- Lower body of an 18 g indoor quadcopter, which stands on it and is built up from it.
- Datum: floor z = 0, rotor centre x = y = 0, nose toward -y; mm.
- Upper body: meets it at z = 14, also under its bumpers, one outside each motor, 7.2 wide and reaching 6.15 from the motor's axis.
- Board: underside z = 13.6, with 7.9 rings round the motors.
- Motors: four, 6 diameter, at (±18, ±18), bases at z = 9. Two 0.35 leads rise 3.45 inward of each axis.
- Screws: 1.4, from below at (±12.35, ±12.35); 2.7 heads seat at z = 12.65.
- Battery: 19.1 wide, y -12.8 to 11.7, z 1.1 to 8.6, its raised middle to 12.3. Catches, undersides at z = 3.1: nose, 4.1 wide, centred; tail, 2 wide, at x = -5.2. A 4.9 wide tab passes the tail.
- Camera: 7.2 square, axis z = 14, front at y = -11.7; from there its lens barrel, 7 diameter, reaches y = -14.
- Switch lever: passes the tail at z 12.5 to 13.3, x = ±1.4.
- Falls of 1 m (0.18 J).
- Tool: two side slides at most.
- 200,000 a year.

Everything hangs on this part, so it is one ABS injection moulding with walls mostly about 0.95 mm thick and half a degree of draft. The tool opens vertically. A slide at each end of the battery bay forms the catch windows, which uses up the two allowed.

Each leg has a 6.06 mm bore with four ribs standing in to 5.9 mm. The ribs crush and grip the 6 mm can without needing a precise bore. A ledge at z = 9 sets the motor's height, a groove on the inner side takes its leads, and a 1.6 mm hole below lets it be pushed out. Below z = 6 the leg divides into three prongs, which form the foot.

The bay leaves the battery 0.15 mm of play a side. Both window sills are square at z = 3.1, so a downward pull does not wedge the catches out. An opening in the bay's roof clears the battery's raised middle.

A saddle across each arm supports the board and houses a screw head in a 3 mm well.

The model, in CadQuery:

```python
"""Lower shell."""

import cadquery as cq
import math

WALL = 0.95
SPAN = 36  # from rotor to rotor
SEAM = 14  # the two shells meet here
ARMS = (45, 135, 225, 315)
POD_AT = SPAN / math.sqrt(2)
DRAFT = 0.5
STATIONS = (0.2, 0.45, 0.72, 0.92)
DOME = [
    (SEAM, 11.9, 5.25, 3.6, 3.45, 3.4, 27.5),
    (16.5, 11.7, 5.1, 3.45, 3.25, 3.0, 26.8),
    (18.6, 11.25, 4.95, 3.15, 2.6, 1.85, 25),
    (20.1, 10.6, 5.05, 3.15, 2.1, 1.2, 21.8),
    (21.3, 9.8, 5.1, 3.35, 2.05, 1.05, 17.9),
    (22.4, 8.7, 4.85, 3.45, 2.15, 1.05, 14),
    (23.3, 7.3, 4.2, 3.2, 2.1, 1.05, 10.4),
    (24, 5.5, 3.3, 2.55, 1.7, 0.85, 7.1),
    (24.45, 3.3, 2.05, 1.65, 1.15, 0.6, 3.85),
    (24.65, 1.3, 0.8, 0.65, 0.45, 0.25, 1.4),
]
TUB = [
    DOME[0],
    (12.2, 11.8, 5.15, 3.5, 3.3, 3.2, 27.3),
    (10.6, 11.55, 4.9, 3.2, 2.95, 2.8, 27),
    (9.3, 11.05, 4.5, 2.65, 2.35, 2.2, 26.7),
    (8.2, 10.2, 3.8, 1.9, 1.55, 1.45, 26.4),
]
DECK = 9.7  # floor of the tub, top of the battery bay
BELLY = DECK - WALL
POD_R, BLEND = 4.7, 1.2  # the arms flow into the bulbs
LEG_TOP, LEG_R, FOOT_R = 9.4, 3.8, 3.55
SLOT_TOP, CUP_BOTTOM, CUP_R = 6, 2.9, 2.85
PRONG_W, TOE_W = 4.0, 2.8
BUMPER_R = 6.15
BRACKET_R, BRACKET_W = 5.1, 4.8  # under the bumper
MOTOR_D = 6
MOTOR_Z = 9
MOTOR_GRIP = 0.1
LEAD_NOTCH_R = 3.9
SCREW_AT = 12.35
SCREW_HOLE = 1.6
SCREW_WELL = 3
BAY_W, BAY_FRONT, BAY_REAR, BAY_BOTTOM = 21.4, -14, 12.9, 1.2
BAY_L, BAY_Y = BAY_REAR - BAY_FRONT, (BAY_FRONT + BAY_REAR) / 2
HATCH_FRONT, HATCH_REAR = -9.6, 10.2  # opening from the bay into the body
BAY_WALL = WALL + 0.12  # at its root; the draft takes the rest
TONGUE_W, SLIT_W, SLIT_TOP = 6.3, 0.5, 5.4
WINDOW_W, WINDOW_Z, WINDOW_H = 4.5, 3.1, 3.1
POST_X, POST_Y, POST_W, POST_L, POST_BOTTOM = 12, 9.4, 1.8, 1.6, 1.6
HOOK_X = -5.2
HOOK_W = 2
PRESS_W = 4.9
PRESS_H = 3
BOARD_T = 0.8
BOARD_Z = SEAM - BOARD_T / 2
SCREW_Z = BOARD_Z - WALL
RING_R = 3.95
RING_SEAT_R = RING_R + 0.15
SWITCH_SIZE = (6.7, 2.6, 1.4)
SWITCH_TRAVEL = 1.5
KNOB_W = 1.3
BARREL_R = 3.5
CAMERA_W = 7.2
CAMERA_NECK = -11.7
CAMERA_BASE = -10.5
NOTCH_W = CAMERA_W + 0.2
SADDLE_W = 4.8
LOW = (True, True, False)


def contour(z, waist, *sizes):
    """One arm's share of a plan outline, from waist to waist, the arm along X."""
    *widths, reach = sizes
    root = waist / math.sqrt(2)
    flank = [(root, root), *((root + f * (reach - root), w) for f, w in zip(STATIONS, widths))]
    return [
        *(cq.Vector(r, -w, z) for r, w in flank),
        cq.Vector(reach, 0, z),
        *(cq.Vector(r, w, z) for r, w in flank[::-1]),
    ]


def skin(rows, depth=0.0):
    """The X-shaped body lofted through its plan outlines, or the body that lies depth under that surface."""
    grid = [contour(*row) for row in rows]
    way = math.copysign(1, rows[-1][0] - rows[0][0])
    ends = (cq.Vector(1, 1, 0).normalized(), cq.Vector(-1, 1, 0).normalized())
    sections = []
    for k, points in enumerate(grid):
        before, after = grid[max(k - 1, 0)], grid[min(k + 1, len(grid) - 1)]
        along = [ends[0], *(b - a for a, b in zip(points, points[2:])), ends[1]]
        normals = [t.cross(b - a).normalized() * way for t, a, b in zip(along, before, after)]
        points = [p - n * depth for p, n in zip(points, normals)]
        if k in (0, len(grid) - 1):
            level = points[0].z if k else SEAM
            points = [cq.Vector(p.x, p.y, level) for p in points]
        step = (points[1] - points[0]).Length
        edge = cq.Edge.makeSpline(
            points,
            tangents=[t * step for t in ends],
            parameters=[float(i) for i in range(len(points))],
            scale=False,
        )
        sections.append(
            cq.Wire.assembleEdges(
                [edge.rotate(cq.Vector(0, 0, 0), cq.Vector(0, 0, 1), angle) for angle in ARMS]
            )
        )
    return cq.Workplane(obj=cq.Solid.makeLoft(sections))


def above(z):
    """All the room above a height."""
    return cq.Workplane(origin=(0, 0, z)).box(3 * SPAN, 3 * SPAN, SPAN, centered=LOW)


def turned(*profile, width=None):
    """A profile of (radius, height) revolved about Z; with width, only a strip of it toward +X."""
    part = cq.Workplane("XZ").polyline(profile).close().revolve(360, (0, 0, 0), (0, 1, 0))
    if width:
        part = part.intersect(cq.Workplane().box(SPAN, width, 3 * SPAN, centered=(False, True, True)))
    return part


def on_arms(radius, body):
    """Four copies of a body at a radius, X pointing outward along the arm."""
    shape = body.val()
    return (
        cq.Workplane()
        .polarArray(radius, ARMS[0], 360, len(ARMS))
        .eachpoint(lambda loc: shape.moved(loc))
    )


def on_grid(dx, dy, body):
    """Four copies of a body, dx and dy apart."""
    shape = body.val()
    return cq.Workplane().rarray(dx, dy, 2, 2).eachpoint(lambda loc: shape.moved(loc))


def rounded(width, length, corner):
    return cq.Sketch().rect(width, length).vertices().fillet(corner)


def bay_plan(inset):
    """Plan of the battery bay, inset from its outside."""
    return rounded(BAY_W - 2 * inset, BAY_L - 2 * inset, max(1.5 - inset, 0.3))


def with_bulbs(body, middle, end):
    """The body with a bulb at each arm's tip, blended in. A bulb's outline is an arc from the seam through two points of (radius, height)."""
    bulb = (
        cq.Workplane("XZ")
        .moveTo(POD_R, SEAM)
        .threePointArc(middle, end)
        .lineTo(0, end[1])
        .lineTo(0, SEAM)
        .close()
        .revolve(360, (0, 0, 0), (0, 1, 0))
    )

    def is_crease(edge):
        center = edge.Center()
        return (
            edge.geomType() == "BSPLINE"
            and edge.BoundingBox().zlen > 1
            and math.hypot(center.x, center.y) > SPAN / 2
        )

    return body.union(on_arms(POD_AT, bulb)).edges().filter(is_crease).fillet(BLEND)


def leg():
    """A leg under its bulb, with three prongs and the cup between them."""
    prong = (
        cq.Workplane("XZ")
        .polyline([(-TOE_W / 2, 0), (TOE_W / 2, 0), (PRONG_W / 2, SLOT_TOP), (-PRONG_W / 2, SLOT_TOP)])
        .close()
        .extrude(POD_R)
        .edges("|Y and <Z")
        .fillet(1.1)
    )
    prongs = cq.Workplane(origin=(0, 0, SLOT_TOP)).circle(POD_R + 1).extrude(SEAM)
    for angle in (0, 120, 240):
        prongs = prongs.union(prong.rotate((0, 0, 0), (0, 0, 1), angle))
    return (
        turned(
            (0, LEG_TOP + 1),
            (LEG_R + 0.03, LEG_TOP + 1),
            (FOOT_R, 0),
            (FOOT_R - WALL, 0),
            (FOOT_R - WALL - 0.05, CUP_BOTTOM + 0.5),
            (0, CUP_BOTTOM + 0.5),
        )
        .intersect(prongs)
        .union(turned((0, CUP_BOTTOM), (CUP_R, CUP_BOTTOM), (CUP_R + 0.1, SLOT_TOP + 0.2), (0, SLOT_TOP + 0.2)))
    )


def bracket():
    """It carries the bumper, and runs out into the leg in a small step."""
    strip = (
        cq.Workplane("YZ")
        .polyline([
            (-BRACKET_W / 2, SEAM),
            (0.8 - BRACKET_W / 2, BELLY),
            (BRACKET_W / 2 - 0.8, BELLY),
            (BRACKET_W / 2, SEAM),
        ])
        .close()
        .extrude(BUMPER_R)
    )
    return (
        cq.Workplane("XZ")
        .moveTo(BRACKET_R, SEAM)
        .threePointArc((BRACKET_R - 0.5, 11.7), (LEG_R + 0.15, LEG_TOP))
        .lineTo(2, LEG_TOP)
        .lineTo(2, SEAM)
        .close()
        .revolve(360, (0, 0, 0), (0, 1, 0))
        .intersect(strip)
    )


def motor_socket():
    """The room in a leg: a clear bore with four crush ribs for the motor, a ledge under it, a groove for its leads and a hole to push it out."""
    bore, grip, floor = MOTOR_D / 2 + 0.03, (MOTOR_D - MOTOR_GRIP) / 2, CUP_BOTTOM + WALL
    room = turned(
        (0, SEAM),
        (RING_SEAT_R + 0.02, SEAM),
        (RING_SEAT_R, BOARD_Z),
        (POD_R - 1.05, BOARD_Z),
        (POD_R - WALL - 0.28, 12),
        (bore, LEG_TOP + 1.2),
        (bore, MOTOR_Z),
        (bore - 0.4, MOTOR_Z),
        (bore - 0.44, SLOT_TOP + 1.3),
        (CUP_R - 0.9, SLOT_TOP + 0.4),
        (CUP_R - WALL - 0.02, floor),
        (0.8, floor),
        (0.78, CUP_BOTTOM - 0.2),
        (0, CUP_BOTTOM - 0.2),
    )
    rib = turned(
        (grip, MOTOR_Z), (POD_R, MOTOR_Z), (POD_R, 13.2), (grip + 0.4, 13.2), (grip, 12.6), width=0.7
    )
    groove = (
        cq.Workplane("XZ")
        .polyline([
            (-2, MOTOR_Z - 1.5),
            (-2, 12),
            (-LEAD_NOTCH_R, 12),
            (0.1 - LEAD_NOTCH_R, MOTOR_Z - 0.2),
            (-3.4, MOTOR_Z - 0.95),
            (-2.75, MOTOR_Z - 1.45),
        ])
        .close()
        .extrude(0.7, both=True)
    )
    return room.cut(on_arms(0, rib)).union(groove)


def make_lower_shell():
    sill = SEAM - CAMERA_W / 2

    # A saddle across each arm carries the board and houses the screw's head
    saddle = (
        cq.Workplane(origin=(0, 0, BOARD_Z))
        .placeSketch(rounded(SCREW_WELL + 2 * WALL, 8, 1))
        .extrude(BELLY - BOARD_Z, taper=-DRAFT)
    )
    room = (
        skin(TUB, WALL)
        .intersect(above(DECK))
        .cut(on_arms(SCREW_AT * math.sqrt(2), saddle))
        .union(on_arms(POD_AT, motor_socket()))
    )

    shell = with_bulbs(skin(TUB).intersect(above(BELLY)), (POD_R - 0.3, 11.7), (LEG_R - 0.5, BELLY - 0.7))
    shell = shell.union(on_grid(SPAN, SPAN, leg())).union(on_arms(POD_AT, bracket()))
    # A gusset over the lead groove
    gusset = turned(
        (CUP_R, SLOT_TOP + 0.6),
        (LEG_R - 0.3, SLOT_TOP + 0.6),
        (LEG_R + 1.4, BELLY + 0.3),
        (CUP_R, BELLY + 0.3),
        width=3,
    ).rotate((0, 0, 0), (0, 0, 1), 180)
    shell = shell.union(on_arms(POD_AT, gusset))

    # Battery bay, with a guard post by each corner
    bay = (
        cq.Workplane(origin=(0, BAY_Y, DECK))
        .placeSketch(rounded(BAY_W, BAY_L, 0.5))
        .extrude(BAY_BOTTOM - DECK, taper=DRAFT)
        .edges("<Z")
        .fillet(0.35)
    )
    post = (
        cq.Workplane(origin=(0, 0, DECK + 1))
        .placeSketch(rounded(POST_W, POST_L, 0.5))
        .extrude(POST_BOTTOM - DECK - 1, taper=DRAFT)
    )
    web = (
        cq.Workplane(origin=(0, 0, DECK - 0.2))
        .rect(1.4, WALL)
        .extrude(POST_BOTTOM + 0.8 - DECK, taper=DRAFT)
    )
    shell = (
        shell.union(bay)
        .union(on_grid(2 * POST_X, 2 * POST_Y, post))
        .union(on_grid(BAY_W + 0.6, 2 * POST_Y, web))
        .cut(room)
    )
    cavity = (
        cq.Workplane(origin=(0, BAY_Y, BELLY))
        .placeSketch(bay_plan(BAY_WALL))
        .extrude(-BELLY, taper=-DRAFT)
    )
    hatch = (
        cq.Workplane(origin=(0, (HATCH_FRONT + HATCH_REAR) / 2, BELLY))
        .placeSketch(rounded(BAY_W - 2 * BAY_WALL, HATCH_REAR - HATCH_FRONT, 0.5))
        .extrude(2)
    )
    shell = shell.cut(cavity).cut(hatch)

    # A tongue at the nose, between two slits with eased mouths, and its window for the pack's barb
    slit_x = (TONGUE_W + SLIT_W) / 2
    slit = cq.Workplane(origin=(slit_x, BAY_FRONT, 0)).box(SLIT_W, 3, SLIT_TOP, centered=LOW)
    mouth = (
        cq.Workplane("XZ", origin=(slit_x, BAY_FRONT, BAY_BOTTOM))
        .polyline([
            (-SLIT_W / 2 - 0.25, 0),
            (SLIT_W / 2 + 0.25, 0),
            (SLIT_W / 2, 0.25),
            (-SLIT_W / 2, 0.25),
        ])
        .close()
        .extrude(1.5, both=True)
    )
    slit = slit.union(mouth)
    window = cq.Workplane(origin=(0, BAY_FRONT, WINDOW_Z)).box(WINDOW_W, 3, WINDOW_H, centered=LOW)
    shell = shell.cut(slit).cut(slit.mirror("YZ")).cut(window)

    # At the tail, a notch for the pack's press tab and a window for its hook
    press = (
        cq.Workplane(origin=(0, BAY_REAR, 0))
        .box(PRESS_W + 0.8, 3, WINDOW_Z + PRESS_H + 0.6, centered=LOW)
        .edges("|Y")
        .fillet(0.5)
    )
    hook = cq.Workplane(origin=(HOOK_X, BAY_REAR, WINDOW_Z)).box(HOOK_W + 0.6, 3, WINDOW_H, centered=LOW)
    shell = shell.cut(press).cut(hook)

    # Camera notch, and the saddle under the lens barrel
    notch = cq.Workplane(origin=(0, CAMERA_NECK, sill)).box(NOTCH_W, 4, SEAM, centered=LOW)
    base = cq.Workplane(origin=(0, BAY_FRONT, DECK)).box(
        SADDLE_W, CAMERA_BASE - 0.4 - BAY_FRONT, sill - DECK, centered=(True, False, False)
    )
    barrel = cq.Workplane("XZ", origin=(0, BAY_FRONT, SEAM)).circle(BARREL_R + 0.05).extrude(SEAM, both=True)
    cradle = (
        cq.Workplane(origin=(0, BAY_FRONT, DECK))
        .box(SADDLE_W, CAMERA_NECK - 0.1 - BAY_FRONT, 2, centered=(True, False, False))
        .cut(barrel)
    )
    shell = shell.cut(notch).union(base).union(cradle)

    # Notch for the switch's knob
    knob = cq.Workplane(origin=(0, DOME[0][1], BOARD_Z - SWITCH_SIZE[2] + 0.1)).box(
        KNOB_W + SWITCH_TRAVEL + 0.6, 3, SEAM, centered=LOW
    )
    screw = turned(
        (0, BELLY - 0.5),
        (SCREW_WELL / 2 + 0.03, BELLY - 0.5),
        (SCREW_WELL / 2 - 0.03, SCREW_Z),
        (SCREW_HOLE / 2, SCREW_Z),
        (SCREW_HOLE / 2, SEAM),
        (0, SEAM),
    )
    return shell.cut(knob).cut(on_arms(SCREW_AT * math.sqrt(2), screw))


result = make_lower_shell()
```
